- Job: carries two circuit boards and a small camera arm while they are wired, then sits on a lithium pouch cell and insulates them from it.
- Datum: over the middle of the cell; x to the rear, y to the right, in mm.
- Cell: it spans x −5.0 to 4.95 and y −7.15 to 6.4 at most, with rounded edges. Nothing may press into the pouch.
- Boards, glued on top: together they span x −3.7 to 7.0 and y −7.0 to 5.5, and may overhang.
- Arm's posts, 0.4 in diameter: one at (−2.8, −1.35), located by a board above; two to be located here, at (5.5, −1.35) and (5.92, 0.4). These two lean by 8° and about 22°.
- Load: under 0.4 g in all, and the push of tweezers.
- Environment: dry; boards are soldered by hand on it.
- Need: 20 a year.

This is an insulating tray that has to bear a soldering iron close by, so I take phenolic laminate, 0.15 mm thick, cut by laser. Apart from a small lobe it measures 10.2 × 12.5 mm, enough to bed both boards while they overhang a little.

The two rear posts stand behind the cell's edge at x = 4.95, so they can go right through the sheet without reaching the pouch. Their holes are 0.55 mm, which leaves a 0.4 mm post room to lean and to be set in a jig before it is glued. The hole at x = 5.92 would all but break through the rear edge at 6.2. A round lobe of 0.7 mm radius there gives it 0.42 mm of material all round.

The front post is over the pouch. The board above locates it, so the deck has no hole there and stays whole between the post's end and the foil.

The model, in CadQuery:

```python
"""Deck. Carries boards and arm while they are wired, and insulates them from the cell. It locates the two rear posts, and is whole under the front one, which stands over the pouch."""

import cadquery as cq

slot_play = 0.15  # of every cut slot and hole; what stands in it is set in a jig and glued
corner_r = 0.1
deck_t = 0.15
deck_front, deck_rear, deck_left, deck_right, deck_lobe_r = -4.0, 6.2, -6.5, 6.0, 0.7
wall_y = -1.55
post_d = 0.4
post_y = wall_y + post_d / 2
post_hole = post_d + slot_play
rear_foot = (5.5, post_y)
brace_foot = (5.92, 0.4)

lobe = cq.Workplane("XY").moveTo(*brace_foot).circle(deck_lobe_r).extrude(deck_t)

deck = (
    cq.Workplane("XY")
    .moveTo((deck_front + deck_rear) / 2, (deck_left + deck_right) / 2)
    .rect(deck_rear - deck_front, deck_right - deck_left)
    .extrude(deck_t)
    .edges("|Z")
    .fillet(corner_r)
    .union(lobe)
)

holes = (
    cq.Workplane("XY")
    .pushPoints([rear_foot, brace_foot])
    .circle(post_hole / 2)
    .extrude(deck_t)
)

result = deck.cut(holes)
```
